A roller carriage has a folded cover over its rollers and a rubber scraper at each end. This part supports the cover's end and holds the scraper.

- Datum: the base plate's front face (z = 0), its end edge (x = 0, inward positive) and the beam's centreline (y = 0).
- The cover's inside face lies at z = 50. Two M6 screws pass through it into the plate, at x = 10, y = 69 and 115.
- The scraper and its backing plate lie against the end, at x = 0. Two M5 screws hold them at y = 92, z = 13 and 37; they reach 17 mm past x = 0.
- Free room: y from 50, the beam's crest, to 133, the cover's wall; x up to the roller at 60. On the side where the beam carries its rack, the teeth stand at y = 52 from z = 25 on. Under one cover in eight a sensor's nut leaves x free only up to 27.
- Load: the scraper's drag, about 50 N.
- Spray and cement slurry.
- 640 a year.

With 640 a year and almost no load, the aim is the fewest operations. The block is a piece of 50 x 20 mm flat bar in 6061-T6, sawn to 76 mm, tumbled, then drilled and tapped in a jig. The bar's 50 mm is the cover's height, so that face needs no machining.

The 76 mm length runs from y = 54 to 130, which clears the beam's crest by 4 mm, the rack's teeth by 2 and the cover's wall by 3. The 20 mm thickness ends 7 mm short of the sensor's nut. It backs the scraper to within 4 mm of the beam's crest.

Two 6.6 mm holes, 46 mm apart, let the cover's screws pass right through into the plate. One pair of screws thus clamps cover and block together. The two M5 threads go through the 20 mm thickness, which takes the 17 mm of screw and lets the tap run out. They pass midway between the M6 holes.

CAD program (build123d, mm):

```python
"""End block. The origin is the middle of its foot: x = 10, y = 92, z = 0 from the brief's datum."""

from build123d import *

CLEAR = {3: 3.4, 4: 4.5, 5: 5.5, 6: 6.6, 8: 9, 10: 11, 12: 13.5}
BLOCK = (20, 76, 50)
BLOCK_SCREWS = 23
SCRAPER_SCREWS = (13, 37)
X = Vector(1, 0, 0)
UP = (Align.CENTER, Align.CENTER, Align.MIN)
DOWN = (Align.CENTER, Align.CENTER, Align.MAX)


def facing(origin, z):
    """A place whose Z points along z."""
    return Location(Plane(tuple(origin), z_dir=tuple(z)))


def on(place, points, z=0):
    return [place * Pos(x, y, z) for x, y in points]


def top(points, z):
    return on(Location(), points, z)


def bore(spots, d, depth):
    """A hole below each spot, whose Z points out of the face."""
    with Locations(*spots):
        Cylinder(d / 2, depth, align=DOWN, mode=Mode.SUBTRACT)


with BuildPart() as block:
    Box(*BLOCK, align=UP)
    bore(top([(0, -BLOCK_SCREWS), (0, BLOCK_SCREWS)], BLOCK[2]), CLEAR[6], BLOCK[2])
    bore([facing((BLOCK[0] / 2, 0, z), X) for z in SCRAPER_SCREWS], 5, BLOCK[0])

result = block.part
```
